Round the mouth of a hot acid bath, 60 °C dilute hydrofluoric acid, the work surface needs a fixed frame. All places are from the bath's middle.

- A wafer carrier, 290 (x) × 344 (y), and gripper toes 304 long in x pass down through it. The bath is 330 × 360 inside.
- It lies on two bearers, tapped M5 at x = ±241, y = ±175. Its top must be 15 above them.
- Neighbours begin at x = ±249, y = −260 and y = 227.
- A lid of 354 × 402, from y = −210 to 192, shuts onto it. Two PVDF lid bearings, 20 × 36, are to be welded on at x = ±187.5, y = −212.
- Three probes with M16 × 1.5 threads hang into the overflow chamber at (−198, −100), (−198, −40) and (198, 130).

One per bench, 12 benches a year.

Acid drips from every carrier that comes up, and the bearings to be welded on are PVDF, so the frame is PVDF too. The bearers fix its thickness at 15, which also gives the probes ten turns of thread without nuts.

Outside it is 496 × 485, 1 mm short of each neighbour. The window is 330 × 360, as the bath, so drips from the carrier fall straight back. The carrier keeps 20 mm at its ends and 8 at its flanks; the toes keep 13. The lid laps the window by 12 at both ends and at the free side. Corners of 10 suit the router.

Four 5.5 holes take M5 screws into the bearers. Window, outline and holes are routed in one clamping, then the three probe seats are tapped.

CAD program (FreeCAD, mm):

```python
"""Bath top frame."""

import FreeCAD as App
import Part
from FreeCAD import Vector

WALL = 10
LEFT = WALL
DECK_T = 15
BATH_Y = 270
TANK_X = 165
BATH_HALF = 180
MOAT_Y = 215
BEARER_X = 241
MODULE_X = 248
TOP_FRAME_HOLES = [(x, y) for x in (-BEARER_X, BEARER_X) for y in (-175, 175)]
PROBES_AT = [(-198, -100), (-198, -40), (198, 130)]  # level, temperature limit, temperature control
CLEAR = {3: 3.4, 4: 4.5, 5: 5.5, 6: 6.6, 8: 9}


def rect(u0, u1, v0, v1, r=0):
    """A plate between limits, with its upright edges rounded to r."""
    plate = Part.makeBox(u1 - u0, v1 - v0, DECK_T, Vector(u0, v0, 0))
    if r:
        upright = [e for e in plate.Edges if e.BoundBox.ZLength > DECK_T / 2]
        plate = plate.makeFillet(r, upright)
    return plate


def circles(d, points):
    return [Part.makeCylinder(d / 2, DECK_T, Vector(x, y, 0)) for x, y in points]


frame = rect(-MODULE_X, MODULE_X, LEFT + 1 - BATH_Y, MOAT_Y + WALL + 1)
window = rect(-TANK_X, TANK_X, -BATH_HALF, BATH_HALF, 10)
holes = circles(CLEAR[5], TOP_FRAME_HOLES) + circles(16, PROBES_AT)

result = frame.cut([window] + holes)
Part.show(result)
```
